In a drone's tail, between plates 17 mm apart, this part holds the battery plug, a radio receiver and its antenna. It slides onto a standoff 3.5 mm across, our datum, and a silicone ring squeezed to 1.2 mm presses it onto the lower plate. The XT30 plug, 10.2 x 5.2 x 10 mm, stands 8.6 mm ahead, its mouth 1.5 mm below the part's floor in a matching window of that plate. A waist 0.6 mm deep and 2.4 mm high starts 6 mm from the mouth. Its leads are already soldered on and leave upward; unplugging pulls down with about 30 N. A T-shaped antenna with a 2 mm sleeve lies across, 4.4 mm ahead, as high as possible. The receiver, 11 x 17 mm, is centred 21.8 mm ahead. Other antennas leave 15 mm of width. 500 a year.

The ribs that hold the plug bar its way in from below, and the pocket's roof bars it from above, so the pocket is open at one side and the plug slides in with its leads on. The plate's window then stops it sliding out.

Two ribs enter the plug's waist and overlap it by 0.55 mm a side. Over some 7 mm of straight flank, 30 N gives about 4 MPa. Their upper faces are flat to take the pull; their undersides and the pocket's roof slope, so that they print without support.

The sleeve, bored 3.7 mm, is 15.8 mm high and leaves the ring its 1.2 mm. A 2.3 mm groove in the top takes the antenna, with a second square to it for the feed. The receiver is taped to a 1.2 mm tray, which lies on the bed in printing. PETG is stiff enough to keep the ribs engaged.

CAD program (OpenSCAD, mm):

```openscad
/* Tail mount. A sleeve on the tail standoff with the battery plug's pocket, the T antenna's groove and the receiver's tray.

The plug slides in from the side with its leads on. Two ribs in its waist take the pull of unplugging, and the lower plate's window then keeps it from sliding out.

The origin is midway between the drone's rotors, on the lower plate's upper face, with +y ahead and +z up; the standoff stands at y = -60.4. */

$fn = 96;
eps = 0.01;

BACK_T = 1.5;
GAP = 17;
TAIL_AT = [0, -60.4];
SLEEVE_BORE = 3.7;
SLEEVE_D = 6.2;
CORD_SQUEEZED = 1.2;
SLEEVE_H = GAP - CORD_SQUEEZED;
GLUE_PLAY = 0.3;
WALL = 1.2;
PLUG_W = 10.2;
PLUG_T = 5.2;
PLUG_PINS = 5;
PLUG_Y = -51.8;
PLUG_H = 10;
PLUG_Z = -BACK_T;
PLUG_PLAY = 0.15;
// the plug's waist, in which the pocket's two ribs lie
GRIP_Z = 6;
GRIP_H = 2.4;
GRIP_DEPTH = 0.6;
POCKET_WALL = 1.6;
RECEIVER_W = 11;
RECEIVER_L = 17;
RECEIVER_Y = -38.6;
WHIP_SLEEVE_D = 2;
WHIP_Y = -56;
WING_X = 7.2;
WING_T = 4.4;
WHIP_Z = SLEEVE_H - WHIP_SLEEVE_D / 2 - 0.1;

pocket_x = PLUG_W / 2 + PLUG_PLAY;
pocket_y = PLUG_T / 2 + PLUG_PLAY;
rib_y = PLUG_T / 2 - GRIP_DEPTH + 0.05;
rib_top = PLUG_Z + GRIP_Z + GRIP_H - 0.1;
groove = WHIP_SLEEVE_D + GLUE_PLAY;

module rounded_rectangle(width, length, radius) {
    offset(r = radius)
        square([width - 2 * radius, length - 2 * radius], center = true);
}

module body() {
    linear_extrude(SLEEVE_H) {
        translate(TAIL_AT) {
            circle(d = SLEEVE_D);
            translate([-SLEEVE_D / 2, 0])
                square([SLEEVE_D, SLEEVE_D / 2]);
        }
        translate([0, WHIP_Y])
            rounded_rectangle(2 * WING_X, WING_T, 1);
        translate([0, PLUG_Y])
            rounded_rectangle(PLUG_W + 2 * POCKET_WALL, 2 * (pocket_y + POCKET_WALL), 1);
    }
    linear_extrude(WALL)
        translate([0, RECEIVER_Y - 1])
            rounded_rectangle(RECEIVER_W + 1, RECEIVER_L + 3, 1);
}

// The XT30's pocket, open to +x: its round end is the minus pole.
module way() {
    radius = pocket_y - 0.1;
    roof = 2 * GRIP_DEPTH;
    translate([0, PLUG_Y, PLUG_Z + 0.1])
        hull()
            for (x = [radius - pocket_x, 2 * WING_X], y = [-0.1, 0.1])
                translate([x, y, 0]) {
                    cylinder(r = radius, h = PLUG_H);
                    // the pocket's roof slopes, so that it prints without support
                    translate([0, 0, PLUG_H])
                        cylinder(r1 = radius, r2 = radius - roof * tan(40), h = roof);
                }
}

module ribs() {
    root = pocket_y + eps;
    translate([0, PLUG_Y, 0])
        for (side = [0, 1])
            mirror([0, side, 0])
                rotate([90, 0, 90])
                    linear_extrude(2 * pocket_x, center = true)
                        polygon([
                            [root, rib_top],
                            [rib_y, rib_top],
                            [rib_y, rib_top - GRIP_H / 2],
                            [root, rib_top - GRIP_H / 2 - root + rib_y]
                        ]);
}

module shaft() {
    length = PLUG_PINS + WING_X;
    translate([WING_X / 2, PLUG_Y, rib_top])
        linear_extrude(GAP)
            hull()
                for (x = [-length / 2, length / 2])
                    translate([x, 0])
                        circle(d = PLUG_T - 1.4);
}

module groove_section() {
    hull()
        for (z = [WHIP_Z, 2 * GAP - WHIP_Z])
            translate([0, z])
                circle(d = groove);
}

difference() {
    union() {
        difference() {
            body();
            translate([TAIL_AT[0], TAIL_AT[1], -eps])
                cylinder(d = SLEEVE_BORE, h = SLEEVE_H + 2 * eps);
            way();
        }
        ribs();
    }
    // shaft for the solder cups and their sleeves
    shaft();
    // a groove for the dipole and, square to it, one for its feed
    translate([0, WHIP_Y, 0])
        rotate([90, 0, 90])
            linear_extrude(2 * (WING_X + eps), center = true)
                groove_section();
    translate([0, WHIP_Y + 2 * PLUG_T, 0])
        rotate([90, 0, 0])
            linear_extrude(2 * PLUG_T)
                groove_section();
}
```
